Please draw the back of a prosthetic little finger's last link: the half you see, 200 a year. The joint's hinge line is x = 0, z = 0; x points to the fingertip, z to the back of the finger.

The lower half's face lies at z = 1 up to x = 10, then falls at 22°. The finger is 15 mm wide at the joint and 10.6 near its end at x = 31.3. On the lower half stand lugs to z = 3 (x = 4.2 to 8.2, 3.7 to 5.7 mm each side), round cheeks of 2 mm radius on the hinge line out to 6.3 mm, and a boss of 4.6 × 10.8 mm, 2.6 high, 3.8 mm past the bend. A 1.7 mm pilot hole for a screw goes in 4.5 mm deep, square to the slope, 9.8 mm past the bend. The hinge is a flexible ligament, 7 mm wide and 1 mm thick. Its end lies in the lower half up to x = 9.4, flush with the face, and the visible half must hold it down.

The link behind ends at x = -0.4 and has an open tunnel 4.7 mm wide. A return spring in it, with half-loop ends, pulls up to 3.6 N from x = -2.6, z = 4.2. The joint folds 90° and must stop when straight, with 7.5 N pushing the fingertip back 24 mm from the hinge. It should look like a finger.

The visible half carries the spring and the straight stop, and it needs a finger's surface. It is printed in PA12 powder and painted.

A fork 4.2 mm wide reaches back into the tunnel with 0.25 mm of play each side and ends in a 1.8 mm bar for the spring; a 1.4 mm slot lets the hook in. Beside it two lugs, 2.4 × 2.6 mm, meet the link behind when the finger is straight. They act 4.9 mm above the hinge, so 7.5 N at 24 mm gives 37 N on 12.5 mm², about 3 MPa.

Underneath are pockets for the lower half's lugs, cheeks and boss, each with 0.25 mm of play. They locate the cover, so one 2.2 mm screw holds it, 13.2 mm from the end, with its head recessed behind the nail. The flat face between the pockets holds the ligament down.

The nail is 7.6 × 7 mm over its fold and lies 0.3 mm under the skin, with a groove 0.8 mm wide round it.

The part in FreeCAD (millimetres):

```python
"""Little tip cover."""

import math
import FreeCAD as App
import Part
from FreeCAD import Vector

PLAY = 0.25  # between printed faces
SMALL_CLEAR = 2.5
SMALL_RECESS = 4.6
PROXIMALS = {"index": (37, 17.3, 0.1, 9.8, 8.9), "long": (37, 18.5, 0.8, 10.3, 9), "little": (27, 15.2, 0.2, 9.2, 8.7), "thumb": (27, 20, 0.8, 10.3, 9)}
DISTALS = {"index": (33.6, 17, 15.8, 15, 13.2, 13.2), "long": (41, 19, 17.2, 16.4, 14.6, 14), "little": (31.3, 15, 13.6, 13.6, 10.6, 10.6), "thumb": (34, 20.5, 18.7, 16.4, 16.1, 14)}
FINGER_FULL = 2.4
JOINT_GAP = 0.4
LINK_EDGE_R = 0.7
BENDS = {"index": 28, "long": 24, "little": 22, "thumb": 8}  # each tip bends toward the palm
BEND_X, TIP_MIDDLE, TIP_ROUND, TIP_WAIST = 10, 0.6, 8, 14
TIP_SCREW_BACK, TIP_SCREW_SEAT = {"index": 16, "long": 17.4, "little": 13.2, "thumb": 14.3}, 2.6
NAILS = {"index": (7.8, 9.8, 8.4), "long": (8.5, 11.2, 9.2), "little": (6.2, 7.6, 7), "thumb": (6.7, 8.8, 9.6)}  # its middle from the tip, length, width
NAIL_SINK, NAIL_FOLD = 0.3, (0.8, 1.4)  # a nail lies this far under the skin; width and depth of the fold round it
LIGAMENT_T = 1
LIGAMENT_W = 7
PARTING = LIGAMENT_T  # the hinge line lies in the ligament's underside, so the ligament keeps its length as it bends
CHEEK_R, CHEEK_Y = 2, (LIGAMENT_W / 2 + 0.2, 6.3)  # round cheeks beside the ligament take the tendon's thrust
EAR_X, EAR_Y, EAR_H = (4.2, 8.2), (CHEEK_Y[0], 5.7), 3
HOOK_BAR_D = 1.8
HORN_W = 4.2
HOOK_SLOT = 1.4
HORNS = {"index": (3.2, 4.5), "long": (3.2, 4.5), "little": (2.6, 4.2), "thumb": (0.8, 5.4)}  # x and z of the bar for the return spring's hook, x into the link behind: past the hinge, so a folded joint holds its spring clear of the ligament
CLAMP_S = 3.8
CLAMP_Y = 3.1
CLAMP_H = 2.6
sin, cos, tan = (lambda angle, f=f: f(math.radians(angle)) for f in (math.sin, math.cos, math.tan))
TIPS = {kind: App.Placement(Vector(BEND_X, 0, PARTING), App.Rotation(Vector(0, 1, 0), bend)) for kind, bend in BENDS.items()}
BACKWARD = App.Placement(Vector(0, 0, 0), App.Rotation(Vector(0, 0, 1), 180))


def shift(x, y, z):
    return App.Placement(Vector(x, y, z), App.Rotation())


def slab(xs, ys, zs):
    """A block between limits."""
    return Part.makeBox(xs[1] - xs[0], ys[1] - ys[0], zs[1] - zs[0], Vector(xs[0], ys[0], zs[0]))


def post(d, z0, z1, place):
    """A cylinder on the local Z axis."""
    return Part.makeCylinder(d / 2, z1 - z0, Vector(0, 0, z0)).transformed(place.toMatrix())


def side_plate(points, y0, y1):
    """An outline in X and Z, extruded from y0 to y1."""
    corners = [Vector(x, y0, z) for x, z in points]
    return Part.Face(Part.makePolygon(corners + corners[:1])).extrude(Vector(0, y1 - y0, 0))


def rounded(place, length, width, radius):
    x, y = length / 2 - radius, width / 2 - radius
    centres = [(x, y), (-x, y), (-x, -y), (x, -y)]
    arcs = [Part.makeCircle(radius, Vector(cx, cy, 0), Vector(0, 0, 1), 90 * k, 90 * k + 90) for k, (cx, cy) in enumerate(centres)]
    edges = []
    for k, arc in enumerate(arcs):
        edges += [Part.makeLine(arcs[k - 1].Vertexes[-1].Point, arc.Vertexes[0].Point), arc]
    return Part.Face(Part.Wire(edges)).transformed(place.toMatrix())


def steps(a, b, count):
    return [a + (b - a) * k / count for k in range(count + 1)]


def row_at(rows, x):
    """The sizes at x, on curves that pass through the rows and never overshoot them."""
    k = min(max(sum(r[0] <= x for r in rows) - 1, 0), len(rows) - 2)
    rate = lambda i, c: (rows[i + 1][c] - rows[i][c]) / (rows[i + 1][0] - rows[i][0])

    def slope(i, c):
        p, q = rate(max(i - 1, 0), c), rate(min(i, len(rows) - 2), c)
        return 2 * p * q / (p + q) if p * q > 0 else 0

    h = rows[k + 1][0] - rows[k][0]
    t = (x - rows[k][0]) / h
    return [(1 + 2 * t) * (1 - t) ** 2 * rows[k][c] + t * (1 - t) ** 2 * h * slope(k, c) + t * t * (3 - 2 * t) * rows[k + 1][c] + t * t * (t - 1) * h * slope(k + 1, c) for c in range(1, len(rows[0]))]


def oval(angle, a, b, full):
    """Radius of an oval with the half axes a and b; full is 2 for an ellipse, 6 for nearly a box."""
    return (abs(cos(angle) / a) ** full + abs(sin(angle) / b) ** full) ** (-1 / full)


def skin(point, stations, count, start):
    """A loft through closed sections across X."""
    sections = []
    for x in stations:
        ring = [point(x, angle) for angle in steps(start, start + 360, count)[:-1]]
        curve = Part.BSplineCurve()
        curve.interpolate(Points=ring, PeriodicFlag=True, Parameters=[float(k) for k in range(count + 1)])
        sections.append(Part.Wire([curve.toShape()]))
    return Part.makeLoft(sections, True, False, False, 8)


def finger_point(rows, x, angle, size=1.0):
    half, z0, z1 = row_at(rows, x)
    r = size * oval(angle, 1, 1, FINGER_FULL)
    return Vector(x, r * cos(angle) * half, (z0 + z1) / 2 + r * sin(angle) * (z1 - z0) / 2)


def distal_skin(kind):
    length, width, waist_w, waist_h, end_w, end_h = DISTALS[kind]
    middle = lambda x: TIP_MIDDLE - (x - BEND_X) * tan(BENDS[kind])
    waist, top = length - TIP_WAIST, PROXIMALS[kind][4]
    rows = [(0, width / 2, 0.6 - top, top + 0.4), (8, width / 2 - 0.1, 0.4 - top, top - 0.2), *[(x, w / 2, middle(x) - h / 2, middle(x) + h / 2) for x, w, h in ((waist, waist_w, waist_h), (length, end_w, end_h))]]
    closing = lambda x: math.sqrt(1 - (max(x - length + TIP_ROUND, 0) / TIP_ROUND) ** 2)
    stations = steps(JOINT_GAP, length - TIP_ROUND, 9) + [length - TIP_ROUND * (1 - sin(a)) for a in steps(0, 84, 5)[1:]]
    link = skin(lambda x, a: finger_point(rows, x, a, closing(x)), stations, 16, -90)
    joint_face = min(link.Faces, key=lambda f: f.CenterOfMass.x)
    return link.makeFillet(LINK_EDGE_R, joint_face.Edges)


def tip_length(kind):
    return (DISTALS[kind][0] - BEND_X) / cos(BENDS[kind])


def tip_end(kind):
    """The end of a digit, on its bent joint face."""
    return TIPS[kind] * shift(tip_length(kind), 0, 0)


def cheek_seats():
    """Room over the round cheeks that stand on the lower half."""
    y = CHEEK_Y[1] + PLAY
    return [Part.makeCylinder(CHEEK_R + PLAY, 2 * y, Vector(0, -y, 0), Vector(0, 1, 0))]


def ear_pockets():
    xs, zs = (EAR_X[0] - PLAY, EAR_X[1] + PLAY), (0, EAR_H + PLAY)
    y0, y1 = EAR_Y[0] - PLAY, EAR_Y[1] + PLAY
    return [slab(xs, (y0, y1), zs), slab(xs, (-y1, -y0), zs)]


def horn(joint, kind):
    """A fork that reaches over a joint into the first link's tunnel, with a bar for the return spring's hook."""
    (x, z), r = HORNS[kind], HOOK_BAR_D / 2
    side = [(-JOINT_GAP - 0.5, z - r), (x, z - r), (x, z + r), (-JOINT_GAP, z + 2 * r), (-JOINT_GAP - 0.5, z + 2 * r)]
    prongs = [side_plate(side, y, y + (HORN_W - HOOK_SLOT) / 2).transformed(joint.toMatrix()) for y in (-HORN_W / 2, HOOK_SLOT / 2)]
    bar = joint * App.Placement(Vector(x, 0, z), App.Rotation(Vector(1, 0, 0), 90))
    return prongs + [post(HOOK_BAR_D, -HORN_W / 2, HORN_W / 2, bar)]


def backstops():
    """Two lugs that meet the cover before this one when the joint is straight."""
    return [slab((-JOINT_GAP, JOINT_GAP + 0.5), (y - 1.2, y + 1.2), (3.6, 6.2)) for y in (4, -4)]


def tip_cover_side(kind):
    """All that lies above the bent joint face."""
    end = DISTALS[kind][0] + 2
    return side_plate([(-1, PARTING), (BEND_X, PARTING), (end, PARTING - (end - BEND_X) * tan(BENDS[kind])), (end, 20), (-1, 20)], -15, 15)


def tip_screw_place(kind):
    return tip_end(kind) * shift(-TIP_SCREW_BACK[kind], 0, 0)


def clamp_outline(kind, z, width=SMALL_RECESS):
    return rounded(TIPS[kind] * shift(CLAMP_S, 0, z), width, 2 * CLAMP_Y + width, width / 2 - 0.2)


kind = "little"

(back, length, width), (fold_w, fold_depth) = NAILS[kind], NAIL_FOLD
up = TIPS[kind].Rotation.multVec(Vector(0, 0, 1))
tip = distal_skin(kind)
plan = lambda less: rounded(tip_end(kind) * shift(-back, 0, 0.8), length - 2 * less, width - 2 * less, 0.42 * min(length, width) - less)
sunk = lambda depth: tip.translated(up * -depth)
bed = plan(0).extrude(up * 10).cut(sunk(fold_depth))
nail = plan(fold_w).extrude(up * 10).common(sunk(NAIL_SINK))

cover = tip.cut(bed).fuse(nail).common(tip_cover_side(kind))
for piece in backstops() + horn(BACKWARD, kind):
    cover = cover.fuse(piece)
cover = cover.removeSplitter()

screw = tip_screw_place(kind)
rooms = ear_pockets() + cheek_seats() + [
    clamp_outline(kind, -0.1, SMALL_RECESS + 2 * PLAY).extrude(up * (CLAMP_H + 0.1 + PLAY)),
    clamp_outline(kind, CLAMP_H, SMALL_RECESS + 2 * PLAY).extrude(Vector(0, 0, -2 * CLAMP_H)),
    post(SMALL_CLEAR, -1, TIP_SCREW_SEAT, screw),
    post(SMALL_RECESS, TIP_SCREW_SEAT, 12, screw),
]
for room in rooms:
    cover = cover.cut(room)

result = cover.removeSplitter()
Part.show(result)
```
